This pinion takes the drive from a small DC motor to a nylon crown gear in a floor robot's greased gearbox, at up to 11,000 rpm and 3.7 mN m stalled. Measured from the motor's front face, the knurled 2 mm shaft is 9 mm long, a bearing boss fills the first 1.6 mm and the housing ends at 10.8 mm, with 8 mm of width; the crown has 36 teeth of module 0.5 and 20° pressure angle, lying 6.6 to 8.0 mm from that face, with tips 2.15 mm and roots 3.28 mm below the shaft's axis. It must turn 3.6 times for each turn of the crown and go on with a hand press without a gauge, 100,000 times a year.

A ratio of 3.6 against 36 teeth means 10 teeth. So few would be badly undercut, so I shift the profile outward by 0.3 module. The tips then stand 3.15 mm from the axis, engage the crown by 1.0 mm and clear its roots by about 0.12 mm.

Acetal runs well on nylon and moulds accurately at this size. The stalled tooth force is only 3.7 / 2.5 = 1.5 N.

The bore is 1.93 mm, 0.07 under the shaft, which strains the plastic by 3.6% and lets the knurl bite. About 1 mm of wall remains under the tooth gaps. The bore is blind and 4.6 mm deep, so the pinion stops on the shaft's end and spans 4.4 to 10 mm from the motor. That covers the crown's teeth with length to spare at both sides. A chamfer at the mouth starts the press.

The part in build123d (millimetres):

```python
"""Motor pinion. z = 0 is its end at the bore's mouth, 4.4 mm from the motor's front face, and z runs away from the motor.

MOTOR_X (that face) and PINION_X (the pinion's far end) are measured from the axis of the gearbox's output shaft, toward the motor.
"""

import math
from build123d import *

DRAFT = 1
ORIGIN = [(0, 0)]
STAGE_1 = (0.5, 10, 36)
SHIFT, BACKLASH, TOOTH_ROOT = 0.3, 0.15, 0.3  # in modules
MOTOR_X = 48
MOTOR_SHAFT_D, MOTOR_SHAFT_L = 2, 9
PINION_X, PINION_L, PINION_BORE = 38, 5.6, MOTOR_SHAFT_D - 0.07
PINION_DEPTH = PINION_X + PINION_L - (MOTOR_X - MOTOR_SHAFT_L)  # it bottoms on the shaft's end


def rounds(spots, z0, z1, d, draft=DRAFT, mode=Mode.ADD):
    """Round bosses or holes, d across at z0, that narrow toward z1 (or widen, with a negative draft)."""
    far = d - 2 * abs(z1 - z0) * math.tan(math.radians(draft))
    low, high = (d, far) if z1 > z0 else (far, d)
    with Locations(*[(x, y, (z0 + z1) / 2) for x, y in spots]):
        if draft:
            Cone(low / 2, high / 2, abs(z1 - z0), mode=mode)
        else:
            Cylinder(d / 2, abs(z1 - z0), mode=mode)


def raised(sketch, z0, z1, draft=DRAFT, mode=Mode.ADD):
    """Extrudes each face of a sketch from z0 to z1, narrowing on the way."""
    faces = [Pos(0, 0, z0) * f for f in sketch.faces()]
    faces = [f if (f.normal_at().Z > 0) == (z1 > z0) else -f for f in faces]
    extrude(faces, abs(z1 - z0), taper=draft, mode=mode)


def lead_in(spots, z, d, way, depth=0.3):
    """Chamfers the mouths of holes that run from z along way."""
    rounds(spots, z, z + way * depth, d + 2 * depth, 45, Mode.SUBTRACT)


PRESSURE = math.radians(20)


def involute(angle):
    return math.tan(angle) - angle


def half_tooth(module, teeth, shift, r):
    """Half the angle that a tooth takes at radius r, without backlash."""
    base = module * teeth / 2 * math.cos(PRESSURE)
    return (math.pi / 2 + 2 * shift * math.tan(PRESSURE)) / teeth + involute(PRESSURE) - involute(math.acos(min(base / r, 1)))


def toothed(teeth, flank, floor):
    """A ring of teeth, the first on +x, from one flank's (radius, half angle) at root, start, middle and tip; round gaps down to floor."""
    at = lambda r, a: (r * math.cos(a), r * math.sin(a))
    up, down = [at(r, -a) for r, a in flank], [at(r, a) for r, a in flank]
    with BuildLine(mode=Mode.PRIVATE) as tooth:
        for side in (up, down):
            if len(flank) > 3:
                Line(side[0], side[1])
            ThreePointArc(*side[-3:])
        Line(up[-1], down[-1])
        ThreePointArc(down[0], at(floor, math.pi / teeth), at(flank[0][0], 2 * math.pi / teeth - flank[0][1]))
    with BuildSketch(mode=Mode.PRIVATE) as outline:
        make_face([edge.rotate(Axis.Z, 360 * k / teeth) for k in range(teeth) for edge in tooth.edges()])
    return outline.sketch


def spur(module, teeth, shift):
    pitch = module * teeth / 2
    root, tip, base = pitch + module * (shift - 1), pitch + module * (shift + 1), pitch * math.cos(PRESSURE)
    start = max(root, base)
    radii = ([root] if base > root + 0.03 else []) + [start, (start + tip) / 2 - 0.1 * module, tip]
    return toothed(teeth, [(r, half_tooth(module, teeth, shift, r) - BACKLASH / teeth) for r in radii], root - TOOTH_ROOT * module)


def blind_bore(mouth, floor, d):
    """A press seat whose floor stops on the shaft's end."""
    rounds(ORIGIN, mouth, floor, d, 0, Mode.SUBTRACT)
    lead_in(ORIGIN, mouth, d, 1 if floor > mouth else -1, 0.25)


with BuildPart() as gear:
    raised(spur(*STAGE_1[:2], SHIFT), 0, PINION_L, 0)
    blind_bore(0, PINION_DEPTH, PINION_BORE)

result = gear.part
```
